Along the front and rear of a ladle platform, a rim has to hold in a bed of sand or brick up to 150 mm deep and stand a push of 10 kN at its top, when a hanging ladle stand leans on it. Taking the platform's middle and the floor's top as datum, this rim stands across the ends of two side rims, which stop 1,833 mm from the middle and have their outer faces 1,870 mm to each side; the floor ends at 1,850 mm, and two stiffeners stand against the rim's inner face, 625 mm to each side. The crane can't lift a ladle over anything higher than 380 mm above the floor, and the works need 20 rims a year.

I make the rim 205 high: 55 above the deepest bed, so that sand stays in while it is levelled, and far below what the crane can clear.

It is a strip of 12 mm S355 plate. Between the stiffeners it stands up from the floor on its own. A push of 10 kN at the top spreads over about 410 by the time it reaches the foot and bends it with 2.05 kN m, or 208 MPa. The steel stands that; at 8 thick it would be 470, past the yield point, and the rim would stay bent.

With 12 of thickness outside the side rims' ends, 5 of floor is left for the outer weld. The length is 3,740, which covers both side rims to their outer faces and closes the corners. The top and the two ends are broken by 0.5 where hands and slings touch them. The foot stays square on the floor for welding.

CAD program (build123d, mm):

```python
"""End rim, drawn lying flat: x along its length from the middle, y up the rim with the foot at -102.5, z through the plate from one face."""

from build123d import *

WIDTH = 3750
HALF = WIDTH / 2
PLATE = 12
STOUT = 15
EDGE_BREAK = 0.5  # ground on the plates whose edges a hand meets
FLOOR_Z = 1130
RIM_TOP = 1350
TRAY_INSET = 5
FLOOR_TOP = FLOOR_Z + STOUT
RIM_H = RIM_TOP - FLOOR_TOP
TRAY_IN_Y = HALF - TRAY_INSET - PLATE


def flat_bar(length, width, t):
    with BuildPart() as bar:
        with BuildSketch():
            Rectangle(length, width)
        extrude(amount=t)
    return bar.part


def broken(blank, *seams):
    """A plate with the edges of its outline and windows broken on both faces; the sides given are welded, and stay square."""
    with BuildPart() as plate:
        add(blank)
        faces, free = plate.faces().filter_by(Axis.Z).sort_by(Axis.Z), []
        for face in (faces[0], faces[-1]):
            outline = face.outer_wire().edges()
            welded = [outline.sort_by(side)[-1] for side in seams]
            free += [edge for edge in outline if edge not in welded]
            free += [edge for wire in face.inner_wires() if len(wire.edges()) > 1 for edge in wire.edges()]
        chamfer(free, EDGE_BREAK)
    return plate.part


result = broken(flat_bar(2 * (TRAY_IN_Y + PLATE), RIM_H, PLATE), -Axis.Y)
```
